The end piece of a robot wrist: tools bolt to it, and it covers a circuit board. z = 0 is the tool face, positive toward the arm.

- **Tool side, ISO 9409-1-50-4-M6:** four M6 on a 50 mm circle, 6 mm dowel, 31.5 mm recess, 63 mm spigot 6 mm long.
- **Arm side:** a 94 mm hub at z = 38 to 50 has six M3 threads on a 71 mm circle and a 4 mm dowel at radius 35.5. Board and plugs, 84 mm across, reach down to z = 20. The wrist is 106 mm across; its seal's lip runs on our end face, z = 50, at radius 50.5.
- **Sockets:** an M12 × 1 one with a flat, collar at z = 11 on the axis, its nut turned by a tube spanner 25 mm across; an M10 × 1 one in the side at z = 28, not standing out.

Moments reach 96 N m, when a wrist's brake stops hard. Splash. 300 yearly.

Nearly every face is round about one axis, so I turn the flange from 6061-T6 bar, then drill it and broach the flat. Anodising protects it from splash.

It is a cup with a thick floor. The 106 mm skirt continues the wrist, fits over the hub for 12 mm, and gives the seal's lip a flat face to run on. Inside, a 90 mm hollow down to z = 18 clears the board and its plugs.

Below the skirt a 79 mm neck leads to the spigot, with a 6 mm round at its root. The six M3 heads sink into the step round the spigot, clear of the tool face. At 96 N m the worst screw is pulled with 4 × 96 / (6 × 0.071) = 901 N. The six screw holes open into the hollow over the board, and a dry head lets splash creep past, so I have each head bedded in neutral-cure silicone and tightened while that is wet, so that it still bears on metal. Whoever takes the flange off cleans the heads and beds them afresh.

The middle socket sits in a D-shaped hole through a 4 mm web, which clocks it. A 26 mm pocket behind admits the spanner. The side socket lies in a spot face 3 mm deep.

The model, in OpenSCAD:

```openscad
// Tool flange. Here z = 0 lies 53 mm above the tool face, which is at z = -53; positive is toward the arm.

$fn = 96;
eps = 0.01;

SEAM = 3;
FIT = 0.04;  // play of pilots and bonded seats, off the shaft
SEAL_W = 6;
LEAD_IN = 0.5;
PITCH = 1;  // M6
CLEAR = 3.4;  // M3
COUNTERBORE = 6;  // M3
DOWEL_D = 4;

WRIST_D = 106;
FLANGE_EDGE = -35;
FLANGE_CHAMFER = 5;
FLANGE_FACE = -53;
NECK_D = 79;
NECK_FILLET = 6;
TOOL_HUB_D = WRIST_D - 2 * SEAL_W;
TOOL_HUB_T = 12;
FLANGE_ROOM_D = 90;
FLANGE_SCREW_PCD = 71;
FLANGE_SCREWS = 6;
FLANGE_SINK = 3.2;
FLANGE_DOWEL_ANGLE = 120;
FLANGE_DOWEL_DEEP = 8;

// ISO 9409-1-50-4-M6
ISO_PCD = 50;
ISO_SCREW = 6;
ISO_THREAD = 12;
ISO_DOWEL = 6;
ISO_DOWEL_DEEP = 10;
// its H7 recess and h8 spigot
ISO_RECESS = 31.5;
ISO_DEEP = 11;
ISO_SPIGOT = 63;
ISO_SPIGOT_L = 6;

OUTLET_THREAD = 12;
DOCK_FLAT = 1;
DOCK_PLAY = 0.1;
OUTLET_POCKET_D = 26;
OUTLET_POCKET_DEEP = 3;

// the side socket, M10 x 1, lies sunk in the flange's side
SIDE_Z = -25;
SIDE_THREAD = 10;
SIDE_SPOT_D = 18;
SIDE_SPOT = 3;
SIDE_L = 5;

NECK_Z = FLANGE_FACE + ISO_SPIGOT_L;
OUTLET_Z = FLANGE_FACE + ISO_DEEP;
OUTLET_L = FLANGE_EDGE - OUTLET_POCKET_DEEP - OUTLET_Z;


module bolt_circle(pcd, count, between = 0)
    for (k = [0 : count - 1])
        rotate((k + between / 2) * 360 / count)
            translate([pcd / 2, 0, 0])
                children();

module from_below(z)
    translate([0, 0, z])
        rotate([180, 0, 0])
            children();

// A tapped or reamed hole, with the drilled end under it.
module blind_hole(d, depth, pilot_d, pilot_deep) {
    point = pilot_d / 2 / tan(59);
    rotate_extrude()
        polygon([
            [0, eps], [d / 2, eps], [d / 2, -depth], [pilot_d / 2, -depth],
            [pilot_d / 2, -pilot_deep], [0, -pilot_deep - point]
        ]);
}

module tap(d, depth)
    blind_hole(d, depth, d - PITCH, depth + 3 * PITCH);

module ream(d, depth)
    blind_hole(d, depth, d - 0.2, depth + 1);

module drill(d, depth)
    translate([0, 0, -depth])
        cylinder(d = d, h = depth + eps);

// A connector's thread with its flat, or the hole for it.
module dock_sketch(d, play = 0)
    difference() {
        circle(d = d + play);
        translate([d + play / 2 - DOCK_FLAT, 0])
            square(d, center = true);
    }

// The hole that guides the broach.
function dock_core(d) = d - 2 * DOCK_FLAT;

module tool_flange_section() {
    r = WRIST_D / 2;
    seat = -SEAM - TOOL_HUB_T;
    core = dock_core(OUTLET_THREAD) / 2;
    spigot = (ISO_SPIGOT - FIT / 2) / 2;
    pocket = OUTLET_POCKET_D / 2;
    floor_z = OUTLET_Z + OUTLET_L;
    shoulder = FLANGE_EDGE - FLANGE_CHAMFER;

    polygon(concat(
        [
            [ISO_RECESS / 2, FLANGE_FACE + LEAD_IN],
            [ISO_RECESS / 2 + LEAD_IN, FLANGE_FACE],
            [spigot - LEAD_IN, FLANGE_FACE],
            [spigot, FLANGE_FACE + LEAD_IN],
            [spigot, NECK_Z],
            [NECK_D / 2, NECK_Z]
        ],
        [for (k = [0 : 24]) let (a = 180 - k * 90 / 24)
            [NECK_D / 2 + NECK_FILLET * (1 + cos(a)), shoulder - NECK_FILLET * (1 - sin(a))]],
        [
            [r - FLANGE_CHAMFER, shoulder],
            [r, shoulder + FLANGE_CHAMFER],
            [r, -SEAM - LEAD_IN],
            [r - LEAD_IN, -SEAM],
            [TOOL_HUB_D / 2 + LEAD_IN, -SEAM],
            [TOOL_HUB_D / 2, -SEAM - LEAD_IN],
            [TOOL_HUB_D / 2, seat],
            [FLANGE_ROOM_D / 2, seat],
            [FLANGE_ROOM_D / 2, FLANGE_EDGE],
            [pocket, FLANGE_EDGE],
            [pocket, floor_z],
            [core, floor_z],
            [core, OUTLET_Z],
            [ISO_RECESS / 2, OUTLET_Z]
        ]
    ));
}


difference() {
    rotate_extrude($fn = 360)
        tool_flange_section();

    from_below(NECK_Z)
        bolt_circle(FLANGE_SCREW_PCD, FLANGE_SCREWS, 1) {
            drill(CLEAR, FLANGE_EDGE - NECK_Z + eps);  // into the hollow over the board, so the heads are bedded in sealant
            drill(COUNTERBORE, FLANGE_SINK);
        }

    from_below(FLANGE_FACE)
        bolt_circle(ISO_PCD, 4)
            tap(ISO_SCREW, ISO_THREAD);

    rotate(45)
        translate([ISO_PCD / 2, 0, 0])
            from_below(FLANGE_FACE)
                ream(ISO_DOWEL, ISO_DOWEL_DEEP);

    rotate(FLANGE_DOWEL_ANGLE)
        translate([FLANGE_SCREW_PCD / 2, 0, FLANGE_EDGE])
            ream(DOWEL_D, FLANGE_DOWEL_DEEP);

    translate([0, 0, OUTLET_Z - eps])
        linear_extrude(OUTLET_L + 2 * eps)
            dock_sketch(OUTLET_THREAD, DOCK_PLAY);

    translate([WRIST_D / 2 - SIDE_SPOT, 0, SIDE_Z])
        rotate([0, 90, 0]) {
            translate([0, 0, SIDE_SPOT + 1])
                drill(SIDE_SPOT_D, SIDE_SPOT + 1);
            drill(SIDE_THREAD, SIDE_L + 1);
        }
}
```
